A shelf at the back of a chromatography cabinet carries its electrics; plugs enter from below, away from drips. In mm: x right seen from behind, y forward from the back, z up from the shelf's underside.
- Side walls: inner faces x -254.5/263, M4 holes at y 35/70, z 11.
- Grille below: inner face y 91.2, M4 holes at x -196/185, z -11.
- Controller on six standoffs, 4.2 spigots, x 56/148/240, y 14/78. Its sockets end flush underneath: six 6.5×12 from x 74 at 12.5 pitch, y 35; two DE-9 (19×10.5, jack screws ±12.5) at x 159/197, y 35; RJ45 16×16 at x 189, y 66.
- Snap-in mains sockets for 2 mm sheet, y 45: 27.5×31.5 at x -208, 24.5×32.5 at x -175.
- Supply, 0.8 kg: M4 threads x -129/21, y 45.
- M4 earth stud x -236, y 22; wire saddles, 4.8 holes, x -100/30, y 80.
- 600 yearly; no press dies.

The main work here is a pattern of openings, which a turret punch makes with standard tools. The mains sockets snap onto 2 mm sheet, so that is the thickness. DC01 steel, folded and powder coated, suits it and carries the earth stud.

The controller's sockets are soldered to a board on standoffs, so their positions vary a little. Each opening is therefore 1 mm larger than its socket both ways. That still leaves 5 mm of steel between neighbouring bus openings. The DE-9 openings have a slot across them for the jack screws.

The side flanges turn up 18 mm and take the wall screws. The front one turns down, so that the grille can lie against it and be screwed on from behind. The rear edge turns up 12 mm, which stiffens the long side beside the sockets, where plugs are pushed in.

The M4 threads in the flanges are tapped in drawn collars, 3.7 mm long, so no nuts are needed there.

CAD program (CadQuery, mm):

```python
"""Shelf."""

import math

import cadquery as cq

GAUGE, SKIN = 2, 1.2  # chassis sheet; rear panel, grille and pump guards
LEFT = -256.5
RIGHT = 265
IN_LEFT = LEFT + GAUGE
IN_RIGHT = RIGHT - GAUGE
LIP = 18  # chassis flanges
DRAWN = {3: 1.3, 4: 1.7}
SHELF_Z = 236
GRILLE_Y = 90
BASE_Y = GRILLE_Y + SKIN
SHELF_SCREWS = [(y, SHELF_Z + 11) for y in (35, 70)]
CLIP_HOLE = 4.8
GRILLE_SCREWS = [(x, z) for z in (34, SHELF_Z - 11) for x in (-196, 185)]
BUS_PORTS, D_PORTS, LAN_PORT = [(74 + 12.5 * k, 35) for k in range(6)], [(159, 35), (197, 35)], (189, 66)
BUS_SOCKET = (6.5, 12)
LAN_SOCKET = (16, 16)
D_SHELL = (19, 10.5)
JACK_SCREWS = [(-12.5, 0), (12.5, 0)]
INLET_AT, INLET_HOLE, OUTLET_AT, OUTLET_HOLE = (-208, 45), (27.5, 31.5), (-175, 45), (24.5, 32.5)
SUPPLY_AT = (-54, 45)
EARTH_AT = (-236, 22)
SADDLES = [(-100, 80), (30, 80)]
SUPPLY_SCREWS = [(SUPPLY_AT[0] + x, SUPPLY_AT[1]) for x in (-75, 75)]
CONTROLLER_AT = (148, 46)
CONTROLLER_HOLES = [(x, y) for x in (-92, 0, 92) for y in (-32, 32)]


def collars(body, d, places, way=(0, 0, 1)):
    """Threads in collars that are drawn out of the sheet, from each place along way."""
    for at in places:
        plane = cq.Plane(origin=at, normal=way)
        collar = cq.Workplane(plane).workplane(offset=GAUGE).circle((d + GAUGE) / 2).extrude(DRAWN[d])
        thread = cq.Workplane(plane).circle(d / 2).extrude(GAUGE + DRAWN[d])
        body = body.union(collar).cut(thread)
    return body


def flange(side, at, span, height, way=1, t=GAUGE):
    """A flange bent up (way 1) or down (-1) from a sheet on z = 0; its outer face lies at x or y = at."""
    width, middle = span[1] - span[0], sum(span) / 2
    sign = 1 if side[0] == "+" else -1
    z = 0 if way > 0 else t
    if side[1] == "x":
        out, origin = cq.Vector(sign, 0, 0), (at, middle, z)
    else:
        out, origin = cq.Vector(0, sign, 0), (middle, at, z)
    plane = cq.Plane(origin=origin, xDir=out, normal=out.cross(cq.Vector(0, 0, way)))
    bend = 2 * t  # outer radius
    c = math.sqrt(0.5)
    return (
        cq.Workplane(plane)
        .moveTo(-bend, 0)
        .threePointArc((-bend + bend * c, bend - bend * c), (0, bend))
        .lineTo(0, height)
        .lineTo(-t, height)
        .lineTo(-t, bend)
        .threePointArc((-bend + t * c, bend - t * c), (-bend, t))
        .close()
        .extrude(width / 2, both=True)
    )


def between(x0, x1, y0, y1):
    return cq.Workplane("XY").center((x0 + x1) / 2, (y0 + y1) / 2).rect(x1 - x0, y1 - y0).extrude(GAUGE)


STANDOFFS = [(CONTROLLER_AT[0] + x, CONTROLLER_AT[1] + y) for x, y in CONTROLLER_HOLES]

y0, y1 = 3.5, BASE_Y + GAUGE
BEND = 2 * GAUGE
RELIEF = BEND + GAUGE / 2

# sheet, with tabs that run into the bends and reliefs at the corners
shelf = (
    between(IN_LEFT + RELIEF, IN_RIGHT - RELIEF, y0 + RELIEF, y1 - RELIEF)
    .union(between(IN_LEFT + 20, IN_RIGHT - 20, y0 + BEND, y1 - BEND))
    .union(between(IN_LEFT + BEND, IN_RIGHT - BEND, y0 + 12, y1 - 12))
)

for places, (w, h) in (
    (BUS_PORTS, BUS_SOCKET),
    (D_PORTS, D_SHELL),
    (D_PORTS, (2 * JACK_SCREWS[1][0] + 2.2, 2.2)),
    ([LAN_PORT], LAN_SOCKET),
):
    shelf = shelf.cut(cq.Workplane("XY").pushPoints(places).rect(w + 1, h + 1).extrude(GAUGE))
for at, size in ((INLET_AT, INLET_HOLE), (OUTLET_AT, OUTLET_HOLE)):  # IEC 60320 snap-in C14 and sheet F
    shelf = shelf.cut(cq.Workplane("XY").pushPoints([at]).rect(*size).extrude(GAUGE))
for places, d in ((STANDOFFS, 4.2), (SUPPLY_SCREWS, 4.5), ([EARTH_AT], 4), (SADDLES, CLIP_HOLE)):
    shelf = shelf.cut(cq.Workplane("XY").pushPoints(places).circle(d / 2).extrude(GAUGE))

shelf = shelf.union(flange("-y", y0, (IN_LEFT + 20, IN_RIGHT - 20), 12))
shelf = shelf.union(flange("+y", y1, (IN_LEFT + 20, IN_RIGHT - 20), LIP + GAUGE, -1))
for side, x, way in (("-x", IN_LEFT, 1), ("+x", IN_RIGHT, -1)):
    shelf = shelf.union(flange(side, x, (y0 + 12, y1 - 12), LIP))
    shelf = collars(shelf, 4, [(x, y, z - SHELF_Z) for y, z in SHELF_SCREWS], (way, 0, 0))
shelf = collars(shelf, 4, [(x, BASE_Y, z - SHELF_Z) for x, z in GRILLE_SCREWS[2:]], (0, 1, 0))

result = shelf
```
